The paint tank of a rope-hung robot sways with the machine. Design the plate that breaks up the surge along the tank.

- Inside, the tank is 896 mm long, 646 mm from front to back and 324 mm high. The bends along the floor have a 3 mm inside radius. The tank is 2 mm stainless 304.
- The plate stands across the tank, 225 mm from the middle of its length.
- A full load of 100 litres stands 173 mm deep.
- The suction pipe is on the far side of the plate from the smaller chamber, which must empty through it.
- A person washes the tank by arm through a hatch near the middle, and must reach the smaller chamber.
- Latex paint and water.
- 30 a year.

I cut this from 2 mm 304 sheet, the same as the tank, so it welds to floor and walls without a change of metal or thickness. Laser cutting gives the whole outline, with no bends. The cut edges are then deburred, the top one above all, because an arm slides over it at every wash.

The plate fills the 646 mm between the walls and has 3 mm corners to sit in the floor's bends. It is 178 mm high, just above a full load. That checks the surge at every level and leaves 146 mm open above it for an arm.

Three half-round notches of 45 mm radius are cut in the lower edge, 200 mm apart. They reach the floor, so the smaller chamber drains to the last layer. Together they open about 8 % of the plate, so most of the surge still meets metal.

With paint on one side only, the force is 0.5 × 1,400 × 9.81 × 0.178² × 0.646 = 140 N, which the welded edges carry easily.

The part in FreeCAD (millimetres):

```python
"""Tank baffle. x runs along the tank, from the middle of the plate's thickness; y starts at the outside of the tank's front wall and z at the underside of its floor, so the plate itself begins at 2 in both."""

import FreeCAD as App
import Part
from FreeCAD import Vector

TANK_W = 650
TANK_T = 2
BAFFLE_H = 180  # up to the level of a full load, so that an arm reaches over it
PX = Vector(1, 0, 0)
BEND = 1.5  # inside radius of a bend, in thicknesses


def holes(shape, d, depth, along, *starts):
    return shape.cut([Part.makeCylinder(d / 2, depth, p, along) for p in starts])


baffle = Part.makeBox(TANK_T, TANK_W - 2 * TANK_T, BAFFLE_H - TANK_T, Vector(-TANK_T / 2, TANK_T, TANK_T))
bottom_corners = [
    e for e in baffle.Edges
    if abs(e.CenterOfMass.x) < 1e-4 and abs(e.CenterOfMass.z - TANK_T) < 1e-4
]
baffle = baffle.makeFillet(BEND * TANK_T, bottom_corners)
baffle = holes(baffle, 90, TANK_T, PX, *(Vector(-TANK_T / 2, TANK_W / 2 + s * 200, 0) for s in (-1, 0, 1)))

result = baffle
Part.show(result)
```
